A quadcopter's camera and battery hang on a tray that slides off by hand. One of these parts sits on either side under the frame and carries the edge of the tray's top plate.

Interfaces, from the craft's centre line and the frame plate's underside:
- frame plate 2 mm thick, flat, open from above during assembly
- tray plate 2.5 mm thick, its edges at 39.8 mm, its top face 10 mm down
- support wanted over about 110 mm of length; the tray enters from behind
- behind the guides the tray plate widens, and its shoulders stop the tray against their rear ends; a relief of 2 mm radius in each corner leaves the shoulders flat from 42.4 mm outward
- a knob at the front locks the tray, and finds its seat only if the tray stops within about 0.4 mm

Duty:
- tray, camera and battery weigh 1.8 kg, with landings at 3 g
- the user finds the entry by feel, often in the field
- no binding with grit or damp

Quantity: 6,000 a year, left and right.

At 3 g the tray weighs 1.8 × 9.81 × 3 = 53 N, so about 27 N rests on each guide. A channel in PA6-GF30 carries that: even if only 20 mm of its 2.8 mm lip bears, 27 N at the lip's tip, 3 mm out, gives about 3 MPa.

The groove is 3 mm deep and 2.8 mm high, 0.3 mm over the plate, which lets it slide with some grit. Sideways there is 0.2 mm. Over the last 8 mm the groove opens by 1.5 mm above and below, so that the plate finds its way in.

Both ends have this funnel, and the part is symmetrical about its middle. Turned round, it serves the other side, and one mould is enough. A slide in the mould forms the groove.

Three bosses outside the web, 47 mm apart and 10 mm deep, take tapping screws from above through the frame plate. The web behind the groove is about 3.4 mm thick.

The tray's shoulders set the web's thickness. A web of 2.1 mm reaches only 42.1 mm from the centre line, 0.3 mm short of the flat, so its corner runs into the relief and the tray goes about 0.6 mm too far for the knob. At 3.4 mm the web reaches 43.4 mm and meets 1 mm of flat shoulder, or 0.8 mm on one side when the tray has taken up its side play. Draft sets the web's end back by 0.1 mm at the plate's height, which is within the knob's 0.4 mm.

CAD program (build123d, mm):

```python
"""Tray guide. A channel for the tray plate's edge, with a funnel at either end. x = 0 at the tips of its lips, 37 mm from the craft's centre line, and x runs outward. z = 0 on the frame plate's underside."""

import math
from build123d import *

DRAFT = 1
TAPPING_PILOT = 2.3
TRAY_T = 2.5
CARRIER_DROP = 10
GUIDE_L = 110
GUIDE_WEB = 3.5  # its end reaches past the relief, to the flat of the tray's shoulder
GUIDE_LIP = 2.8
GROOVE_DEPTH = 3
GROOVE_PLAY = 0.3
FUNNEL = 1.5
FUNNEL_L = 8
GUIDE_SCREW_X, GUIDE_SCREW_SPAN, GUIDE_BOSS_D, GUIDE_BOSS_H = 7, 47, 7, 10
GUIDE_H = CARRIER_DROP + TRAY_T + GROOVE_PLAY + GUIDE_LIP
FLIP = Rot(180, 0, 0)


def slope(angle):
    return math.tan(math.radians(angle))


def taper(d, height, angle=DRAFT):
    """A round boss or core on z = 0 that narrows upward, or widens if the angle is negative."""
    return Solid.make_cone(d / 2, d / 2 - height * slope(angle), height)


def guide_pilots():
    return [Pos(GUIDE_SCREW_X, k * GUIDE_SCREW_SPAN) * FLIP * Solid.make_cylinder(TAPPING_PILOT / 2, GUIDE_BOSS_H - 1.5) for k in (-1, 0, 1)]


roof, floor, end = -CARRIER_DROP, GUIDE_LIP - GUIDE_H, GUIDE_L / 2
with BuildPart() as guide:
    with BuildSketch():
        Rectangle(2 * (GROOVE_DEPTH + GUIDE_WEB), GUIDE_L)
    extrude(amount=-GUIDE_H, taper=0.6)
    split(bisect_by=Plane.YZ)
    with BuildSketch(Plane.YZ):
        Polygon((0, roof), (0, floor), (end - FUNNEL_L, floor), (end, floor - FUNNEL), (end, roof + FUNNEL), (end - FUNNEL_L, roof), align=None)
        Rectangle(end, CARRIER_DROP - GUIDE_LIP, align=(Align.MIN, Align.MAX))
        mirror(about=Plane.YZ)
    extrude(amount=GROOVE_DEPTH, mode=Mode.SUBTRACT)
    with Locations(Pos(GUIDE_SCREW_X, 0) * FLIP), GridLocations(0, GUIDE_SCREW_SPAN, 1, 3):
        add(taper(GUIDE_BOSS_D, GUIDE_BOSS_H))
    add(guide_pilots(), mode=Mode.SUBTRACT)

result = guide.part
```
